Job: an upright at the rear of a cutting carriage that carries a hose clamp. Its lower end stands in a 22.2 mm socket, 26 mm deep, that is slit and pinched by a screw. The hose clamp has a slit 22.2 mm bore too, is 30 mm high, and normally sits with its middle 204 mm above the socket's floor. Operators want to slide it up by another 25 mm and turn it to any side.

The hoses pull sideways with up to 50 N at the clamp. Sparks, damp and rough handling are normal, so it needs protection against rust that still lets both clamps slide on. We build 400 machines a year with one each.

Since the clamp must slide and turn, the upright is a plain round bar without flats or holes. At 22 mm it leaves 0.1 mm all round in the 22.2 mm bores for a coat of paint.

The raised clamp reaches 204 + 25 + 15 = 244 mm, and the bar is 252 mm long. At the socket's mouth, then 203 mm below the pull, 50 N makes 10.2 N m. That is under 10 MPa in the solid section, and the bar bends by less than 0.1 mm.

A tube would also be strong enough, but two slit clamps pinch it again and again, and a thin wall could be dented. Solid free-cutting bar needs only to be cut off, faced and chamfered. The 1 mm chamfers lead it into socket and clamp without scraping off the paint.

The part in CadQuery (millimetres):

```python
"""Post. It stands upright along z, with the socket's floor at z = 20; z = 0 is under the carriage's wheels."""

import cadquery as cq

POST_D = 22
POST_Z = (20, 272)

result = (
    cq.Workplane("XY", origin=(0, 0, POST_Z[0]))
    .circle(POST_D / 2)
    .extrude(POST_Z[1] - POST_Z[0])
    .faces("<Z or >Z")
    .edges()
    .chamfer(1)
)
```
